Clean air at slight overpressure keeps solvent vapour out of a painting robot's shoulder, where a motor sits under a round cover. Design the seal between cover and turret.

- Turret land: flat and machined, 303 mm outside, 256 mm inside.
- Eight M6 screws on a 280 mm circle, evenly spaced. Round each, a metal pad 12 mm across stands 1 mm above the land, and the cover is drawn down on these pads.
- Cover: a rim 304 mm outside and 6 mm wide. At each screw it widens into a solid boss that reaches inward past the land's inner edge.
- Overpressure 0.5 to 10 mbar; dry air inside, paint mist outside; 5 to 40 °C.
- It must stay in place while the cover is fitted on an upright face.
- 150 are needed yearly.

With the gap fixed at 1 mm by the pads, the seal only has to fill it softly. Closed-cell foam 1.5 mm thick is squeezed by a third. At 10 mbar there is little to hold back, so a moulded rubber ring would buy nothing.

The ring is 301 mm outside, 1 mm inside the land's edge all round. Inside it follows the land to 256 mm. That width matters at the screws: the eight holes are 13 mm, to clear the 12 mm pads, and 5.5 mm of foam remains on their inner side. The seal therefore passes behind each screw and no air leaks along a thread.

Self-adhesive backing holds the ring on the upright land. It is cut flat by laser, which needs no tool at this volume.

CAD program (FreeCAD, mm):

```python
"""Shoulder gasket."""

import math
import FreeCAD as App
import Part
from FreeCAD import Vector

GASKET = 1.5  # the self-adhesive closed-cell foam that is squeezed in a cover's joint by a third
SCREW_PADS = {4: 9, 5: 10, 6: 12}  # by screw: the pads that are left standing on a land, which the cover is drawn down on


def polar(radius, angle, centre=(0, 0)):
    return centre[0] + radius * math.cos(math.radians(angle)), centre[1] + radius * math.sin(math.radians(angle))


LAND = 24
RING = 152
SHOULDER_GROOVES = [polar(RING - 12, -a) for a in range(-4, 356, 45)]

edge = Part.makeCylinder(RING - 1.5, GASKET)
window = Part.makeCylinder(RING - LAND, GASKET + 2, Vector(0, 0, -1))
holes = [Part.makeCylinder((SCREW_PADS[6] + 1) / 2, GASKET + 2, Vector(x, y, -1)) for x, y in SHOULDER_GROOVES]

result = edge.cut([window] + holes)
Part.show(result)
```
